To keep a gripper's fingers parallel, each finger hangs on a driven arm and on this idler link, which swings beside it. The driven arm's pivots are 36 mm apart, and yours must match.

At each end the link turns on a fixed flanged bush. The journal is 4.74 mm across and 2.2 mm long, the flange 7 mm across. The link must turn freely without rattling. The next piece lies directly on the journal's end.

When a finger is blocked wide open and the servo stalls, up to 380 N pushes or pulls along the link. It swings through 78°, dry, some hours a day in classrooms. Keep its width below 9 mm so that it passes its neighbours. Each gripper has two, so order 2,000 a year.

The journal's length settles the thickness. Sheet of 2 mm leaves 0.2 mm of end play, so the clamped bush never pinches the link.

The load is small for the section. At an eye, 380 / ((7.6 − 4.8) × 2) = 68 MPa, well below the 190 or so at which 5052-H32 yields. Against buckling, a strip 36 mm long and 2 mm thick has several times the strength it needs.

The outline is a plain slot shape, 7.6 mm wide with full-radius ends. That gives 1.4 mm of metal round each eye and just covers the bush's flange.

The blank is laser-cut. The eyes are then reamed to 4.8 mm in a jig, which gives 0.06 mm of running play and holds the 36 mm between them. A laser-cut eye would be too rough to run on. Last, the link is black anodised, eyes included, because bare aluminium would gall on the dry bush. The coat takes about 0.01 mm of the play. The link is the same from both faces, so it fits either side.

CAD program (CadQuery, mm):

```python
"""Link."""

import cadquery as cq

SHEET = 2  # thickness, 5052-H32
CRANK_L = 36
EYE_R = 3.8
PIVOT_HOLE = 4.8


link = (
    cq.Workplane("XY")
    .pushPoints([(CRANK_L / 2, 0)])
    .slot2D(CRANK_L + 2 * EYE_R, 2 * EYE_R)
    .extrude(SHEET)
    .faces(">Z")
    .workplane(origin=(0, 0, 0))
    .pushPoints([(0, 0), (CRANK_L, 0)])
    .hole(PIVOT_HOLE)
)

result = link
```
